At the tip of a toy robot's mock cannon sits a muzzle that a child can twist and pull off.

- It fits on the end of a cross-shaped axle, 4.2 mm across with 1.5 mm arms, which stands out 6 mm from the face of a small gear. It turns with the axle.
- Seen from the front it should look like an open barrel, 13 to 18 mm long and no more than 8 mm thick.
- It may hit furniture, and rests on the battery box when the cannon is tipped fully down. A 3 N push or pull from any side must neither break it nor draw it off.
- It fires nothing. Users are six and over.
- Yearly need: 50,000.

A twist and a firm hold ask for a keyed socket, so the rear 6 mm is a cross hole for the axle. Two crush pads rise from the socket's floor, 1.2 long, and the sleeve grips when it is pushed home. Placed there, they let the core pin draw straight off them.

From the front, a round bore of 4.0 tapers down to the socket. It is narrower there than the axle's tips, so a small ledge stops the axle. The bore also gives the look of a barrel.

Outside, the sleeve is a hexagon, 6.4 across its flats, with well-rounded corners that fingers can turn. It is 15.5 long. Walls are about 1 mm, and 3 N at the tip bends the section at the socket's floor with only 28 N mm, so ABS is strong enough.

It is injection moulded, parted at half its length, with a slight taper toward both ends.

CAD program (build123d, mm):

```python
"""Muzzle sleeve. Its cross socket is at z = 0, its round mouth at the top."""

from build123d import *

AXLE = 4.2
AXLE_ARM = 1.5
CROSS_PLAY, GRIP, GRIP_W, GRIP_L = 0.1, 4.1, 0.9, 0.6
DRAFT = 1
SLEEVE_D, SLEEVE_L, SLEEVE_SOCKET = 6.4, 15.5, 6
SLEEVE_PADS = 1.2  # its crush pads rise from the socket's floor, so that the core pin draws off them


def at_z(z, sketch):
    return Pos(0, 0, z) * sketch


def disc(d, *places):
    with BuildSketch() as s:
        with Locations(*(places or [(0, 0)])):
            Circle(d / 2)
    return s.sketch


def cross(play):
    """The section of the kit's axle, with play."""
    with BuildSketch() as s:
        Rectangle(2 * AXLE, AXLE_ARM + play)
        Rectangle(AXLE_ARM + play, 2 * AXLE)
        Circle((AXLE + play) / 2, mode=Mode.INTERSECT)
    return s.sketch


def grip_pads(length):
    """Two pads, along x, that bear on opposite tips of an axle."""
    with BuildPart() as p:
        with BuildSketch():
            Rectangle(AXLE + 1, GRIP_W)
            Circle(GRIP / 2, mode=Mode.SUBTRACT)
        extrude(amount=length / 2, both=True)
    return p.part


def cross_hole(z0, z1, pads_z=0.0, pads_l=GRIP_L):
    with BuildPart() as p:
        extrude(at_z(z0, cross(CROSS_PLAY)), amount=z1 - z0)
        add(at_z(pads_z, grip_pads(pads_l)), mode=Mode.SUBTRACT)
    return p.part


def sleeve_mouth():
    with BuildPart() as p:
        extrude(at_z(SLEEVE_L, disc(AXLE - 0.2)), amount=SLEEVE_SOCKET - SLEEVE_L, taper=DRAFT)
    return p.part


half = SLEEVE_L / 2
with BuildPart() as p:
    for z, draft in ((0, 0.1), (half, 0), (SLEEVE_L, 0.1)):
        with BuildSketch(Plane.XY.offset(z)) as section:
            RegularPolygon(SLEEVE_D / 2 - draft, 6, major_radius=False)
            fillet(section.vertices(), 1.8 - draft)
    loft(ruled=True)
    add(sleeve_mouth(), mode=Mode.SUBTRACT)
    add(cross_hole(0, SLEEVE_SOCKET, SLEEVE_SOCKET - SLEEVE_PADS / 2, SLEEVE_PADS), mode=Mode.SUBTRACT)

result = p.part
```
